- Job: the two long members of a floor kerb at the mouth of a pallet lane. One lies across the mouth and keeps scraps and truck wheels out of a crane's track; the other runs back from its middle region under the lane.
- Datum: floor level, crane rail's centreline, lane's centreline.
- Cross member: an upright code-tape strip ends 392 from the crane rail, and the member must stay beyond it. It has to cover both rack uprights, whose outer sides are 785 either side of the lane's centreline.
- Rear member: starts at the back of the cross member and reaches the far face of the second pair of uprights, 2,040 from the crane rail.
- Headroom under the lane: 170.
- Load: a hand truck shoves with 1 kN anywhere along it. The ends are held to the floor.
- Indoors, swept daily.
- 400 a year, two to a kerb.

A kerb only has to be straight, low and hard to bend, so this is square hollow section in S235, sawn square at both ends and coated once the frame is welded.

The section is 40 x 40 x 2. A 1 kN shove at mid-length, with the ends held, gives 1,000 N x 1,600 mm / 4 = 400 N m. The section modulus is 3.47 cm³, so the stress is 115 MPa against a yield of 235.

One length of 1,600 does both jobs. Across the mouth it passes the uprights' outer sides by 15 at each end. With the cross member's back face at 440 from the crane rail, the rear member ends at 2,040, flush with the second uprights. The saw therefore keeps one stop setting for all 400 bars. There are no mitres.

Floor anchors must hold the ends, since a loose kerb slides under the 1 kN shove. So each bar has a 9 hole in its lower wall for an M8 anchor, 30 from each end, and a 22 hole above it in the upper wall to let the nut and a socket through.

The kerb on the track's other side is the same frame turned over. That puts the 22 hole on the floor, where it is too wide for the nut to hold. A second pair, 60 from each end, therefore has its 9 hole in the upper wall and its 22 hole in the lower, and either way up each end has one pair that takes an anchor. Bending is small so near the ends: even a shove at the very end gives no more than 1,000 N x 60 mm = 60 N m there, so the 115 MPa at mid-length still covers it.

The part in FreeCAD (millimetres):

```python
"""Floor bar."""

import FreeCAD as App
import Part
from FreeCAD import Vector

FLOOR_BAR = (40, 40, 2)
FLOOR_BAR_L = 1600
FLOOR_BAR_HOLES = (9, 22)  # for an M8 floor anchor, and opposite it for the nut and a socket
FLOOR_BAR_EDGES = (30, 60)  # from each end: the pair for this way up, and the pair for a frame that is turned over


def rounded_bar(w, h, radius, length):
    bar = Part.makeBox(length, w, h, Vector(-length / 2, -w / 2, -h / 2))
    return bar.makeFillet(radius, [e for e in bar.Edges if abs(e.CenterOfMass.x) < 1e-6])


def plain_beam(size, length):
    """EN 10219 hollow section: width, height, wall."""
    w, h, wall = size
    outside = rounded_bar(w, h, 2 * wall, length)
    inside = rounded_bar(w - 2 * wall, h - 2 * wall, wall, length)
    return outside.cut(inside)


def make_floor_bar():
    """The kerb's cross member, and the rear member that runs from it under the lane. The origin is the middle of the bar, and x runs along it."""
    (_, height, wall), (anchor, socket) = FLOOR_BAR, FLOOR_BAR_HOLES
    holes = []
    for edge, up in zip(FLOOR_BAR_EDGES, (1, -1)):
        for side, d in ((-up, anchor), (up, socket)):
            for s in (-1, 1):
                base = Vector(s * (FLOOR_BAR_L / 2 - edge), 0, side * (height - wall) / 2 - wall)
                holes.append(Part.makeCylinder(d / 2, 2 * wall, base))
    return plain_beam(FLOOR_BAR, FLOOR_BAR_L).cut(holes)


result = make_floor_bar()
Part.show(result)
```
